Behind the strip in a mini stapler, something must push the staples forward to the very last one. Distances run rearward from the nose plate that stops the staples; heights are from the arm's underside. The part rides a rail 8.1 mm wide with its top at 6.0 mm, in a channel 9.6 to 9.7 mm wide. Lips at 6.8 mm cover it except for a central gap of 6.4 mm, which a bridge closes from 23.75 to 25.75 mm. Above the arm a pull spring runs at 18 mm height. Its 3.7 mm waist widens to an 8.7 mm tail, which must catch the part about 33 mm back and pull it forward with 0.6 to 4 N. The user unhooks the spring and draws the part out at the rear. When the magazine is empty the driving blade, 9.4 mm wide, comes down just behind the nose plate and mustn't jam. Staples are 9.4 mm wide; 200,000 parts a year.

To push a staple squarely, the part copies its section: a saddle 9.4 mm wide and 8.4 mm inside, with skirts down to 2.0 mm. It passes 0.3 mm under the lips.

It is bent from 0.5 mm C45 in a progressive die, hardened to 44 HRC and nickelled, since the blade strikes it on empty strokes.

Two toes reach the nose plate and press on the legs of the last staple. Above 3.5 mm they slope back by 0.7 mm, so a descending blade cams the follower rearward.

The fork starts 0.5 mm behind the bridge and is 5.8 mm wide, to run in the 6.4 mm gap. Its prongs stand 4.8 mm apart inside, so the spring's waist drops in and the tail can't pull through. Detents 0.4 mm deep in their rear edges, 18 mm up, keep the tail from riding out.

CAD program (CadQuery, mm):

```python
"""Follower. Here x runs rearward from the arm's hinge, so the nose plate's rear face is at PLATE_X = -43.25; z is from the arm's underside."""

import cadquery as cq

CROWN = 9.4
STAPLE_PITCH = 0.5
DRIVE_X = -43
LIP_Z = 6.8
RAIL_H = 6
PLATE_X = DRIVE_X - STAPLE_PITCH / 2
FOLLOWER_T, FORK_W, PRONG_X0, PRONG_X1, PRONG_TOP, KNEE_Z = 0.5, 5.8, -13.4, -10, 21.6, 14
FOLLOWER_BEND, FOOT_X, FOOT_Z, SADDLE_END, SADDLE_Z = 0.75, -17, 11, -18, 2
TOE_L, TOE_Z, DETENT_R, DETENT_DEEP = 0.7, 3.5, 1.5, 0.4
SADDLE_X = PLATE_X + TOE_L
FEED_Z = 18


def channel(x0, x1, width, end, outer, inner):
    """A square-cornered U along x, its web between the heights outer and inner."""
    w = width / 2
    i = w - FOLLOWER_T
    return (
        cq.Workplane("YZ", origin=(x0, 0, 0))
        .polyline([(-w, end), (-w, outer), (w, outer), (w, end), (i, end), (i, inner), (-i, inner), (-i, end)])
        .close()
        .extrude(x1 - x0)
    )


def prong_outline():
    z, low = PRONG_TOP - (PRONG_X1 - PRONG_X0) / 2, RAIL_H
    prong = (
        cq.Workplane("XZ", origin=(0, FORK_W, 0))
        .moveTo(PRONG_X0, z)
        .lineTo(PRONG_X0, KNEE_Z)
        .lineTo(FOOT_X, FOOT_Z)
        .lineTo(FOOT_X, low)
        .lineTo(PRONG_X1, low)
        .lineTo(PRONG_X1, z)
        .threePointArc(((PRONG_X0 + PRONG_X1) / 2, PRONG_TOP), (PRONG_X0, z))
        .close()
        .extrude(2 * FORK_W)
        .edges(cq.selectors.BoxSelector((FOOT_X - 1, -1, FOOT_Z - 1), (PRONG_X0 + 1, 1, KNEE_Z + 1)))
        .fillet(1)
    )
    # The feed spring's flare seats in this detent, and can't ride up out of the fork
    detent = (
        cq.Workplane("XZ", origin=(0, FORK_W, 0))
        .moveTo(PRONG_X1 + DETENT_R - DETENT_DEEP, FEED_Z)
        .circle(DETENT_R)
        .extrude(2 * FORK_W)
    )
    return prong.cut(detent)


r = FOLLOWER_BEND + FOLLOWER_T
top = RAIL_H + FOLLOWER_T

fork = (
    channel(FOOT_X, PRONG_X1, FORK_W, PRONG_TOP + 1, RAIL_H, top)
    .edges("|X").edges(">>Z[1]").fillet(FOLLOWER_BEND)
    .edges("|X").edges("<Z").fillet(r)
    .intersect(prong_outline())
)

neck = cq.Workplane("XY", origin=((SADDLE_END + FOOT_X) / 2, 0, RAIL_H)).box(
    FOOT_X - SADDLE_END, FORK_W - 2 * r, FOLLOWER_T, centered=(True, True, False)
)

# The saddle has a staple's section. Its two toes reach the nose plate, so they pinch the last staple; the blade cams them back
saddle = (
    channel(PLATE_X, SADDLE_END, CROWN, SADDLE_Z, top, RAIL_H)
    .edges("|X").edges(">>Z[1]").fillet(FOLLOWER_BEND)
    .edges("|X").edges(">Z").fillet(r)
)
toe_cut = (
    cq.Workplane("XZ", origin=(0, CROWN, 0))
    .polyline([(PLATE_X, TOE_Z), (SADDLE_X, RAIL_H - FOLLOWER_BEND), (SADDLE_X, LIP_Z), (PLATE_X, LIP_Z)])
    .close()
    .extrude(2 * CROWN)
)

result = fork.union(neck).union(saddle).cut(toe_cut)
```
